Copper wire in a stepper motor must not touch the iron of its slots. This part separates them, and the winding's heat has to pass through it.

With x along a pole from the shaft axis, a slot's wall runs:
- up the back of the pole's shoe, from (33.1, 11.3) to (37, 5.5) mm;
- along the pole's flank to (48.5, 5.5) mm;
- along the yoke at x = 48.5 mm, then in mirror image to the next pole, 45 degrees on.

Other needs:
- The iron is 123 mm long, within 0.25 mm. Creepage from wire to iron at its ends must be at least 1.3 mm, at 80 V.
- Plastic tongues, 1.1 mm thick, enter from both ends and hold the part against the yoke and shoes.
- The plastic walls that carry these tongues stand over the part's ends, 2 mm from the iron. The part must fit between them.
- Winding temperature up to 130 C.
- Eight in each motor, 80,000 a year.

Heat and insulation pull in opposite directions here, so the liner is thin: 0.25 mm of polyester film, which insulates 80 V with ease and suits 130 C.

It follows the slot's wall from one shoe over the yoke to the other. A leg of 5 mm lies along the back of each shoe, which gives the tongues something to hold. The wire lies directly on the film at the poles' flanks.

The length is 126.6 mm, so 1.8 mm stands out at each end of the iron. That leaves 0.5 mm over the required creepage for a liner that sits unevenly and for iron that is over length. At worst the iron is 123.25 mm long and the liner lies against one plastic wall: 1.35 mm then stands out at the other end, which is still enough. Between the walls on the shortest iron, 126.75 mm apart, the liner has 0.15 mm to spare. So the liner itself may be 0.05 mm short or 0.15 mm long, and no more.

The section is constant, so the part is a flat rectangle, creased hot over a form of the slot. A steel-rule die strays by about 0.25 mm, too much for this length: 1.1 mm of creepage could be left. So the film comes on a roll slit to the liner's length, 126.6 mm +0.15/-0.05, and each piece is cut off across the roll. No moulding tool is needed, and a moulded wall could hardly be this thin over that length.

CAD program (CadQuery, mm):

```python
"""Slot liner. Its outer face lies on the slot's wall, and plastic tongues hold both its ends."""

import math
import cadquery as cq

STACK_L = 123  # the slot's iron, within 0.25
BORE_D = 64
POLES = 8
POLE_TEETH = 6
POLE_TOOTH_PITCH = 7  # degrees, against the rotor's 7.2: less detent torque
POLE_W = 11
NECK_AT = 37  # a pole's neck runs from here to the yoke
YOKE_AT = 48.5
SHOE_T = 3  # at the shoe's tips
SLOT_R = 1
TOOTH_W = 1.5  # at the air gap, 3/8 of the pitch
LINER_T = 0.25
LINER_OUT = 1.8  # beyond each end of the stack, for the creepage from wire to iron
LINER_L = STACK_L + 2 * LINER_OUT
LINER_LEG = 5  # along the back of each shoe


def turned(point, angle):
    """A point of the cross-section, turned about the axis."""
    c, s = math.cos(math.radians(angle)), math.sin(math.radians(angle))
    return (point[0] * c - point[1] * s, point[0] * s + point[1] * c, *point[2:])


def polar(radius, angle):
    return turned((radius, 0), angle)


def rounded_outline(corners):
    """Closed outline of straights and arcs through corners (x, y, radius), from a sharp first corner."""
    points = [cq.Vector(x, y) for x, y, _ in corners]
    outline = cq.Workplane("XY").moveTo(points[0].x, points[0].y)
    for k in range(1, len(points)):
        at, radius = points[k], corners[k][2]
        if radius == 0:
            outline = outline.lineTo(at.x, at.y)
            continue
        back, on = (points[k - 1] - at).normalized(), (points[(k + 1) % len(points)] - at).normalized()
        half = back.getAngle(on) / 2
        leg, rise = radius / math.tan(half), radius / math.sin(half) - radius
        start, middle, end = at + back * leg, at + (back + on).normalized() * rise, at + on * leg
        outline = outline.lineTo(start.x, start.y).threePointArc((middle.x, middle.y), (end.x, end.y))
    return outline.close()


SHOE_ANGLE = (POLE_TEETH - 1) / 2 * POLE_TOOTH_PITCH + math.degrees(TOOTH_W / BORE_D)


def across_slot(points):
    """Points beside the pole on +x, then their mirror images beside the next pole."""
    return [*points, *(turned((p[0], -p[1], *p[2:]), 360 / POLES) for p in reversed(points))]


def slot_lining(inset, leg):
    """Corners (x, y, radius) of a line that follows a slot's wall at that distance, and ends after a leg along the back of each shoe."""
    tip, neck = cq.Vector(*polar(BORE_D / 2 + SHOE_T, SHOE_ANGLE)), cq.Vector(NECK_AT, POLE_W / 2)
    back = (tip - neck).normalized()
    end = neck + back * leg + cq.Vector(back.y, -back.x) * inset
    flank, yoke, radius = POLE_W / 2 + inset, YOKE_AT - inset, max(SLOT_R - inset, 0)
    wall = across_slot([(end.x, end.y, 0), (NECK_AT + inset * back.y / (1 - back.x), flank, radius), (yoke, flank, radius)])
    return [*wall[:3], (yoke, yoke * math.tan(math.pi / POLES), 2 * SLOT_R - inset), *wall[3:]]


LINER_CORNERS = [*slot_lining(0, LINER_LEG), *reversed(slot_lining(LINER_T, LINER_LEG))]

result = rounded_outline(LINER_CORNERS).extrude(LINER_L)
```
